In a robot joint, an output flange turns in front of a fixed aluminium housing. A stretched rubber band, 113 mm inside when fitted, sits on the flange and bridges the gap, to keep out spray and disinfectant. It needs something fixed to run on.

Take the housing's front face as datum. Behind it opens a 110 mm bore with a 0.5 mm chamfer. Screw heads stand in that bore, from 2 mm behind the face, and reach out to 109 mm diameter. The flange's 113 mm rim ends 3 mm ahead of the face, and an 86 mm neck runs back from it through the bore. The band reaches to 0.3 mm ahead of the face.

Rubbing speed is up to 0.18 m/s, with grease, and the joint turns both ways. No tool should be needed to hold the part in. We use 60 a year.

Rubber on painted or bare aluminium would wear and squeal. A greased acetal ring gives the band a smooth track, and is quickly turned from tube and parted off.

The track is turned to 113 mm in diameter, like the flange's rim, so the band lies nearly flat across both. It is 2.5 mm wide and ends 0.5 mm short of the turning flange. The band then covers 2.2 mm of it.

Behind the track a lip of 110.4 mm is pressed into the 110 mm bore. An interference of 0.08 mm would be too light for plastic of this size: for each degree of cooling acetal shrinks about 0.01 mm more than the aluminium bore, so 8 degrees below the temperature of fitting the ring would be loose and could turn with the band. The 0.4 mm still goes in by hand press and leaves 20 degrees in hand when half the interference has crept away. It draws the track in too, by 0.4 mm at most. That is a step of 0.2 mm down from the flange's rim, and the band, about 110 mm inside when free, still grips both. The flange, half a millimetre in front, stops the ring from working out, so it needs neither screws nor glue.

The lip is 1.8 mm long. It could not be longer, because the screw heads begin 2 mm behind the face and reach further out than the ring's 106 mm bore. A 0.5 mm chamfer on the lip starts it in the bore.

The part in CadQuery (millimetres):

```python
"""Large slide ring. Pressed into the housing's mouth. The running band slides on its outside, and the output flange close in front of it keeps it in. Heights (z) start at the joint face, 6 mm ahead of the housing's front face, and run into the housing."""

import cadquery as cq

front = 6
branch = 116
collar = 3
band_thick = 1.5
gear = 110  # strain wave unit of size 25
RING_GAP = 0.5
LEAD_IN = 0.5
RING_PRESS = 0.4  # the lip's interference in the bore, on the diameter: enough for cooling and creep

groove = branch - 2 * band_thick

r, bore, face, lip = groove / 2, gear / 2 - 2, collar + RING_GAP, front + 1.8
lip_r = (gear + RING_PRESS) / 2

ring = (
    cq.Workplane("XZ")
    .polyline([
        (bore, face),
        (r, face),
        (r, front),
        (lip_r, front),
        (lip_r, lip - LEAD_IN),
        (lip_r - LEAD_IN, lip),
        (bore, lip),
    ])
    .close()
    .revolve(360, (0, 0), (0, 1))
)

result = ring
```
